A pipette's plunger needs two stops: one that the thumb feels at the end of the dose, and a hard one after an extra push of air. One sprung, sliding seat provides both. Heights count from the fixed floor under it.

- A nut's lower face, a ring from Ø11.0 to 14 mm, holds the seat down at 13 mm. Trimming moves this face by up to 1.125 mm either way.
- The plunger's stem comes down through the nut. It lands with two rings, Ø2.9 to 4.8 mm and Ø7.8 to 9.6 mm, and may press with 50 N.
- From there the seat travels down to the floor. Each millimetre moves 12.57 µL of air, and at least 30 µL are needed at every trim.
- A spring on the floor, Ø11.5 mm outside and Ø9.7 mm inside, is 17.5 mm long when free, with 1.38 N/mm. It should hold the seat up with 9 N.
- A Ø2.5 mm rod passes through the middle.
- The well round it is Ø12.9 mm at its narrowest.
- 20,000 a year, autoclaved at 121 °C.

A flange makes the first stop and a skirt under it the second.

The flange is Ø12.4 mm, so it catches the nut's face by 0.7 mm a side and still slides in the well. At 2 mm thick it leaves the spring 11 mm long, which gives (17.5 − 11) × 1.38 = 9.0 N. The thumb must overcome that before the seat moves, and so feels the dose end.

The skirt is 7 mm long and stops 4 mm above the floor. With the nut trimmed fully down, 2.875 mm remain, or 36 µL. A skirt 0.5 mm longer would leave only 29.9 µL, just short of the 30 asked.

The stem's outer ring lands largely above the skirt's wall, which takes its push nearly straight down. The foot has 27.9 mm², and 50 N gives 50 / 27.9 = 1.8 MPa. Outside, at Ø8.6 to 9 mm, the skirt also keeps the spring centred.

PPS-GF40 holds these heights through the autoclave. The shape has no undercut, so a plain two-plate injection mould makes it.

The part in CadQuery (millimetres):

```python
"""Blow-out seat. Its flange is the first stop, its skirt the second.

The part's origin is on the flange's underside, 11 mm above the floor when the nut is at mid-trim.
The _Z values count from the end of the pipette's tip cone, which puts the floor at 155.
"""

import cadquery as cq

PLAY = 0.1  # a side, between mouldings
BLOW_OUT = 4
ROD_R = 1.25
ROD_HOLE_R = ROD_R + 2 * PLAY
FLOOR_Z = 155
SEAT_Z, SEAT_R = 166, 6.2
NUT_Z = 168

top, foot = NUT_Z - SEAT_Z, FLOOR_Z + BLOW_OUT - SEAT_Z
seat = (
    cq.Workplane("XZ")
    .polyline([(3.1, foot), (4.3, foot), (4.5, 0), (SEAT_R, 0), (SEAT_R, top), (ROD_HOLE_R, top), (ROD_HOLE_R, 0), (2.9, 0)])
    .close()
    .revolve(360, (0, 0, 0), (0, 1, 0))
)
# the skirt's inner root, then the flange's lower rim
seat = seat.edges("%CIRCLE").edges(cq.selectors.RadiusNthSelector(1)).fillet(0.5)
seat = seat.edges("%CIRCLE").edges(cq.selectors.RadiusNthSelector(-1)).edges("<Z").fillet(0.3)

result = seat
```
